Front cheek of a three-bladed propeller with blades that can swing on their pins. The rear cheek is part of the hub; this one closes the blades in from the front.

Centre everything on the shaft. The hub ends in a flat round face, 22 across, with a 4 mm centre hole and four M3 screws on a 15 circle, the first at 45° from a blade. The three pins are 33 from the centre, 120° apart. Each is a titanium sleeve just under 6 across that stands 1.6 proud of the blade root, with a countersunk M3 screw through it. Screw heads must not stand out into the air.

At 7,500 rpm each blade pulls outward with 1 kN, shared by the two cheeks. Propeller thrust is 37 N. We build 80 of these a year.

Each arm takes half a blade's pull, 500 N. The sleeve has to bear in the plate itself, because a screw in a clearance hole would let the blade shift.

So the back has three seats, 6 mm wide and 1.8 mm deep. The sleeve's bevelled end bears on about 1.3 mm of that, so the pressure is 500 / (6 × 1.3) = 64 MPa, low for 7075-T6. The seat is deeper than the sleeve stands out, so the screw clamps the blade and not the sleeve. With the countersink in front, a 4 mm plate leaves 0.4 mm between the two.

The outline is three arms, 13 mm wide. At the pin the remaining section is about 31 mm², or 16 MPa. Where plain arms meet, the notches would reach in to 7.5 mm from the centre, right on the hub's screw circle. Fillets of 34 mm push that edge out to nearly 13 mm.

A flat outline suits cutting from sheet. Holes, seats and countersinks follow on the mill, where their positions are held.

The model, in OpenSCAD:

```openscad
// Propeller plate.

$fn = 96;

ARM_R = 33;
ARM_W = 13;
ARM_T = 4;
HUB_PCD = 15;
// a sleeve in both cheeks bears a blade's 1 kN
PROP_EYE = 6;
PIVOT_HOLE = 3.2;
PIVOT_SEAT = 1.8;
SINK_R = 3.36;
ARM_FILLET = 34;
eps = 0.01;

function polar(r, angle) = [r * cos(angle), r * sin(angle)];

function diagonals(pcd) = [for (k = [0:3]) polar(pcd / 2, 45 + 90 * k)];

function arm_pins() = [for (k = [0:2]) polar(ARM_R, 120 * k)];

module three_arms() {
    offset(r = -ARM_FILLET, $fn = 360)
        offset(delta = ARM_FILLET)
            for (k = [0:2])
                rotate(120 * k)
                    hull() {
                        circle(d = ARM_W);
                        translate([ARM_R, 0]) circle(d = ARM_W);
                    }
}

// 90 degree countersink, open at the top face
module countersunk_hole() {
    translate([0, 0, -eps])
        cylinder(d = PIVOT_HOLE, h = ARM_T + 2 * eps);
    translate([0, 0, ARM_T - SINK_R])
        cylinder(r1 = 0, r2 = SINK_R + eps, h = SINK_R + eps);
}

difference() {
    linear_extrude(ARM_T) three_arms();

    translate([0, 0, -eps])
        cylinder(r = 2, h = ARM_T + 2 * eps);

    for (p = concat(diagonals(HUB_PCD), arm_pins()))
        translate(p) countersunk_hole();

    for (p = arm_pins())
        translate([p[0], p[1], -eps])
            cylinder(d = PROP_EYE, h = PIVOT_SEAT + eps);
}
```
